Service staff climb a short fixed ladder on a farm machine, in muddy boots. Design its rung.

- Welded between two rails whose inner faces are 344 mm apart; the rails are 70 mm deep from front to rear
- One person with tools: 1,500 N in the middle
- The tread must grip and must not hold mud or water
- No sharp edge towards the shin or hand
- 60 a year

Mud is the main problem, so the tread is open: seven 20 mm holes at 40 mm centres let it fall through, and their rims give grip.

A flat strip with such holes would be springy. I fold a channel from 3 mm S235 instead, 60 mm wide, with both flanges turned down by 25 mm. The folds put rounded edges towards the boot and the shin, and the open underside can't hold water. The 60 mm tread stays within the 70 mm rails, with 5 mm for the weld at front and rear.

With 1,500 N in the middle the bending moment is 1,500 × 344 / 4 = 129 Nm. At the centre hole the section modulus is about 880 mm³, so the stress is 147 MPa, well below the 235 MPa yield even if the welded ends gave no help.

It is laser-cut, brushed on both faces, bent twice and powder coated after welding. The brushing breaks all cut edges by 0.3 mm, which isn't drawn. It can't be left out, because fingers round the rung meet the flanges' lower edges.

CAD program (CadQuery, mm):

```python
"""Rung, drawn upside down: y points down on the ladder, and z runs from rail to rail. Its tread is y = 0, pierced for grip and to shed mud."""

import cadquery as cq

LADDER_X = (490, 840)
LADDER_T = 6
RUNG_W, RUNG_H, RUNG_T, RUNG_L = 60, 25, 3, LADDER_X[1] - LADDER_X[0] - LADDER_T
ON_BASE = (True, False, True)


def channel(width, leg, t, length):
    """A U with its back on y = 0, folded with an inner radius of t."""
    outside = cq.Workplane("XY").box(width, leg, length, centered=ON_BASE).edges("|Z and <Y").fillet(2 * t)
    inside = (
        cq.Workplane("XY", origin=(0, t, 0))
        .box(width - 2 * t, leg, length, centered=ON_BASE)
        .edges("|Z and <Y")
        .fillet(t)
    )
    return outside.cut(inside)


holes = cq.Workplane("XZ").rarray(1, 40, 1, 7).circle(20 / 2).extrude(-RUNG_T)

result = channel(RUNG_W, RUNG_H, RUNG_T, RUNG_L).cut(holes)
```
